- A safety stop: it keeps an adjusting needle from being unscrewed or blown out of an air cylinder's cap.
- Datum: the aluminium cap's top face, depths downwards.
- Seat: an 8 mm bore, 3.5 mm deep, with a flat ledge round a 6.5 mm opening.
- Needle: its 4 mm head comes up through the part and turns in it; its 5.85 mm collar must be stopped at 3.5 mm.
- A hand key must reach the head, which moves between 0 and 1.5 mm deep.
- Room: nothing above the top face. The cap's metal may be worked out to 8.5 mm diameter; a port's sealing ring begins there.
- Load: 57 N upwards at the proof pressure of 20 bar, and whatever a careless user adds with the key.
- Exposed to splashes. 16,000 a year.

A screwed ring could be taken out by the same careless hand, so I press in a plain ring and stake the cap over it. It is 8.04 mm in an 8 mm bore, which holds it by itself. The staked rim is the second lock.

The ring is 3.2 mm long and rests on the ledge, so its top is 0.3 mm down. A ring punch sinks the cap's rim to that level, within the 8.5 mm allowed. A 0.42 mm chamfer round the top edge takes the displaced metal.

The 4.2 mm hole clears the head by 0.1 mm all round and overlaps the collar by 0.8 mm. Its upper end is dished to 6.4 mm and guides the key. A 0.3 mm chamfer below starts the press fit.

Stainless steel 303 stands splashes without a coating, and is hard enough for the softer cap to be staked over it. It is turned, drilled and dished in one chucking.

CAD program (FreeCAD, mm):

```python
"""Needle retainer. z = 0 is its top, 0.3 mm below the cap's top face; +z is up, out of the cap."""

import FreeCAD as App
import Part
from FreeCAD import Vector

RETAINER = 8
RETAINER_HOLE = 4.2
DISH = 6.4
STAKE_DEPTH = 0.3
RETAINER_DEPTH, RETAINER_GRIP, STAKE_LIP = 3.5, 0.04, 0.4  # pressed in, then staked
RETAINER_D, RETAINER_LENGTH = RETAINER + RETAINER_GRIP, RETAINER_DEPTH - STAKE_DEPTH
RETAINER_EDGE = STAKE_LIP + RETAINER_GRIP / 2
BREAK = 0.3  # edge break

# Half section as (radius, z), from the foot of the hole up and round
section = [
    (RETAINER_HOLE / 2, -RETAINER_LENGTH),
    (RETAINER_HOLE / 2, -(DISH - RETAINER_HOLE) / 2),
    (DISH / 2, 0),
    (RETAINER_D / 2 - RETAINER_EDGE, 0),
    (RETAINER_D / 2, -RETAINER_EDGE),
    (RETAINER_D / 2, -RETAINER_LENGTH + BREAK),
    (RETAINER_D / 2 - BREAK, -RETAINER_LENGTH),
]
points = [Vector(r, 0, z) for r, z in section]
profile = Part.Face(Part.makePolygon(points + points[:1]))
retainer = profile.revolve(Vector(0, 0, 0), Vector(0, 0, 1), 360)

result = retainer
Part.show(result)
```
